- One half turn of the screw on a vertical feed-mixing auger; it lifts feed and carries one knife.
- Datum: auger axis, and the angle and height at which this half turn begins.
- Core tube: 406.4 mm outside diameter, weldable steel.
- Screw pitch 560 mm, so this piece climbs 280 mm in 180°.
- It meets the flight below at 680 mm radius and the flight above at 590 mm, both 12 mm thick.
- Knife: 60° from the start, flat, 8 mm thick, clamped underneath by two M16 countersunk screws (head 33.6 mm) 120 mm apart, at 602 mm radius. Heads must lie flush on top.
- Load: if a bale jams here, the auger's peak of 20 kNm comes through this piece, 31 kN at 650 mm radius.
- Abrasive, acid feed with occasional stones.
- Quantity: 150 a year.

A screw surface can't be folded from flat sheet along straight lines, and this one also needs a flat place for a knife. So I cut a blank from S355 plate and press it in a die, which forms the twist and the knife's seat together. The surface fades back into the screw around the seat.

The screw heads set the thickness. A 33.6 mm head over a 17.5 mm hole sinks 8 mm; in 12 mm plate that leaves 4 mm of full hole, in 8 mm plate none. Twelve also matches the neighbouring flights, so the butt welds line up.

The rim runs evenly from 680 to 590 mm and leaves no step to catch a bale. The inner edge is about 700 mm long and welded to the core. 20 kNm at 203 mm radius is 98 kN, or 140 N per millimetre if the whole weld shares it. S355 welds well and takes a stone without cracking.

CAD program (CadQuery, mm):

```python
"""Flight 4. Z is the auger's axis; this half turn begins at 540°, which is on -X, with the middle of the plate at z = 1678."""

import math
import cadquery as cq

Z = cq.Vector(0, 0, 1)
SIDES = (1, -1)
SEAM = 0.1  # root gap where rolled or pressed plate is welded
CLEAR = {3: 3.4, 4: 4.5, 5: 5.5, 6: 6.6, 8: 9, 10: 11, 12: 13.5, 16: 17.5, 20: 22}  # ISO 273 medium
CORE = (406.4, 10)
FLIGHT_Z, FLIGHT_T, FLIGHT_PITCH, FLIGHT_R = 838, 12, 560, (1040, 900, 780, 680, 590, 510)  # a radius each half turn
KNIFE_ANGLES = (140, 300, 450, 600, 760, 865)
KNIFE_BOLTS = (-60, 60)
KNIFE_HEAD = 33.6  # ISO 10642 M16


def sin(degrees):
    return math.sin(math.radians(degrees))


def cos(degrees):
    return math.cos(math.radians(degrees))


def polar(r, degrees):
    return r * cos(degrees), r * sin(degrees)


def flight_rim(angle):
    half = min(max(int(angle // 180), 0), len(FLIGHT_R) - 2)
    return FLIGHT_R[half] + (FLIGHT_R[half + 1] - FLIGHT_R[half]) * (angle / 180 - half)


def knife_seat(angle):
    """The middle of the flight above a knife: x points outward, z square to the flight."""
    r = flight_rim(angle) - 48
    rise = math.degrees(math.atan2(FLIGHT_PITCH, 2 * math.pi * r))
    turn = cq.Location((0, 0, 0), (0, 0, 1), angle)
    return turn * cq.Location((r, 0, FLIGHT_Z + FLIGHT_PITCH * angle / 360), (1, 0, 0), rise)


KNIFE_SEATS = {a: cq.Plane(knife_seat(a)) for a in KNIFE_ANGLES}


def flight_middle(r, angle):
    """A point of the screw surface; the die presses a flat seat for each knife."""

    def fade(distance, flat, gone):
        f = min(max((abs(distance) - flat) / (gone - flat), 0), 1)
        return 1 - f ** 3 * (10 - 15 * f + 6 * f * f)

    point = cq.Vector(*polar(r, angle), FLIGHT_Z + FLIGHT_PITCH * angle / 360)
    for a, seat in KNIFE_SEATS.items():
        if abs(a - angle) < 70:
            off = point - seat.origin
            point = point - Z * (off.dot(seat.zDir) / seat.zDir.z * fade(off.dot(seat.xDir), 70, 240) * fade(off.dot(seat.yDir), 160, 380))
    return point


def flight_line(inner, outer, angle, side):
    """A radial line of the flight's upper or lower face."""
    points = []
    for r in (inner + (outer - inner) * k / 14 for k in range(15)):
        middle = flight_middle(r, angle)
        normal = (flight_middle(r + 0.1, angle) - middle).cross(flight_middle(r, angle + 0.01) - middle).normalized()
        points.append(middle + Z * (side * FLIGHT_T / 2 / normal.z))
    return cq.Edge.makeSpline(points, parameters=[k / 14 for k in range(15)])


half = 3

sections = []
for angle in (180 * half + 0.01 + 179.98 * k / 60 for k in range(61)):
    upper, lower = (flight_line(CORE[0] / 2 + SEAM / 2, flight_rim(angle), angle, side) for side in SIDES)
    rim = cq.Edge.makeLine(upper.endPoint(), lower.endPoint())
    root = cq.Edge.makeLine(lower.startPoint(), upper.startPoint())
    sections.append(cq.Wire.assembleEdges([upper, rim, lower, root]))

flight = cq.Workplane(obj=cq.Solid.makeLoft(sections))
for a in KNIFE_ANGLES:
    if a // 180 == half:
        flight = (
            flight.copyWorkplane(cq.Workplane(KNIFE_SEATS[a]).workplane(offset=FLIGHT_T / 2 + 3))
            .pushPoints([(0, y) for y in KNIFE_BOLTS])
            .cskHole(CLEAR[16], KNIFE_HEAD + 6, 90, depth=30)
        )

result = flight
```
